Two guard plates flank an ROV, and near each end their lower parts must be tied to its keel. Heights are from the ground. The plates' inner faces are 130 mm from the centreline; each offers two M5 holes, 63 mm up and 17 apart lengthwise.

The keel cradle has a flat upright face, 8 mm beyond the midpoint of those holes towards the vehicle's end. It has M5 holes 16 mm to each side of the centreline, 61 up. Past that face, the cradle's legs fill the width to 54 mm each side. Two 50 mm battery tubes run lengthwise below; their tops are 51.6 mm up. The round hull runs lengthwise above the centreline; its underside is 67.5 mm up.

The 7.5 kg vehicle stands on its plates, which are held at eight places in all, and they take knocks. Sea water. It should hinder flow little. 200 a year.

Thin metal fits best over the tubes: it takes little height, hardly blocks the water, and bends under a knock where plastic of that thickness would be floppy. Stainless 316 stands sea water. Laser cutting and bending need no special tool.

The strap is 35 mm wide and 1.5 thick and lies on the tubes' tops. Its ends turn up 21 mm against the plates and carry their two holes.

A 60 mm wide tab turns up from the middle and lies flat on the cradle's face, with the two keel holes. Slits of 2 mm beside it let it bend without tearing the strip. Beyond the face the strap is cut away over 109 mm, which clears the legs by half a millimetre.

Each holding place bears about 9 N of standing weight. While the plates stay upright, the strip bends with 9 N x 98/2 mm = 0.44 N m at the tab's slits, where it is 20.5 mm wide. That is about 57 MPa. That leaves room for knocks.

The part in build123d (millimetres):

```python
"""Strap. Its tab stands toward +y, the vehicle's end. z = 0 is its underside, 51.6 above the ground; y = 0 is midway between the plates' holes."""

from math import cos, radians
from build123d import *

SIDES = (-1, 1)  # port then starboard, or stern then bow
CLEAR = {2: 2.2, 2.5: 2.7, 3: 3.4, 5: 5.5}  # clearance holes
HULL_Z = 120
WIDTH = 290
PLATE_T = 15
INSIDE = WIDTH / 2 - PLATE_T
STRAP_W, STRAP_T, STRAP_Y, STRAP_TOP, STRAP_BEND, BOLT_Z, BOLT_SPAN = 35, 1.5, 92, 73, 2, 63, 17
TAB_W, TAB_TOP, TAB_RELIEF, KEEL_BOLT = 60, 66.5, 2, (16, 61)  # the straps' tabs, bolted to the keel cradles
TUBE_D = 50
TUBE_ANGLE = 31
TUBE_REACH = 109
TUBE_Z = HULL_Z - TUBE_REACH * cos(radians(TUBE_ANGLE))
STRAP_Z = TUBE_Z + TUBE_D / 2
KEEL_END = 125
KEEL_T = 25
KEEL_NOTCH = 109
KEEL_Y = KEEL_END - KEEL_T / 2


def outline(corners, plane=Plane.XY):
    """A closed sketch through corners (u, v) or (u, v, radius)."""
    with BuildSketch(plane, mode=Mode.PRIVATE) as sketch:
        with BuildLine():
            Polyline([c[:2] for c in corners], close=True)
        make_face()
        for u, v, radius in (c for c in corners if len(c) == 3):
            fillet(sketch.vertices().sort_by_distance((u, v, 0))[0], radius)
    return sketch.sketch


def both_ways(half):
    """Corners of one half, followed by their mirror images."""
    return half + [(-c[0], *c[1:]) for c in reversed(half)]


KEEL_BOLTS = both_ways([(KEEL_BOLT[0], KEEL_BOLT[1] - HULL_Z)])

top, tab_top, face = STRAP_TOP - STRAP_Z, TAB_TOP - STRAP_Z, KEEL_Y - KEEL_T / 2 - STRAP_Y
root = face - STRAP_BEND - 2 * STRAP_T
with BuildPart() as strap:
    extrude(outline(both_ways([(INSIDE, 0, STRAP_BEND + STRAP_T), (INSIDE, top), (INSIDE - STRAP_T, top), (INSIDE - STRAP_T, STRAP_T, STRAP_BEND)]), Plane.XZ),
            STRAP_W / 2, both=True)
    fillet(strap.edges().filter_by(Axis.X).group_by(Axis.Z)[-1], 3)
    with Locations([(0, s * BOLT_SPAN / 2, BOLT_Z - STRAP_Z) for s in SIDES]):
        Cylinder(CLEAR[5] / 2, WIDTH, rotation=(0, 90, 0), mode=Mode.SUBTRACT)
    with Locations((0, root)):
        Box(TAB_W + 2 * TAB_RELIEF, STRAP_W, STRAP_T, align=(Align.CENTER, Align.MIN, Align.MIN), mode=Mode.SUBTRACT)
    with Locations((0, face - 0.5)):  # passes the cradle's legs
        Box(KEEL_NOTCH, STRAP_W, STRAP_T, align=(Align.CENTER, Align.MIN, Align.MIN), mode=Mode.SUBTRACT)
    extrude(outline([(root, 0), (face, 0, STRAP_BEND + STRAP_T), (face, tab_top), (face - STRAP_T, tab_top), (face - STRAP_T, STRAP_T, STRAP_BEND),
                     (root, STRAP_T)], Plane.YZ), TAB_W / 2, both=True)
    with Locations([(x, face, HULL_Z + z - STRAP_Z) for x, z in KEEL_BOLTS]):
        Cylinder(CLEAR[5] / 2, 4 * STRAP_T, rotation=(90, 0, 0), mode=Mode.SUBTRACT)

result = strap.part
```
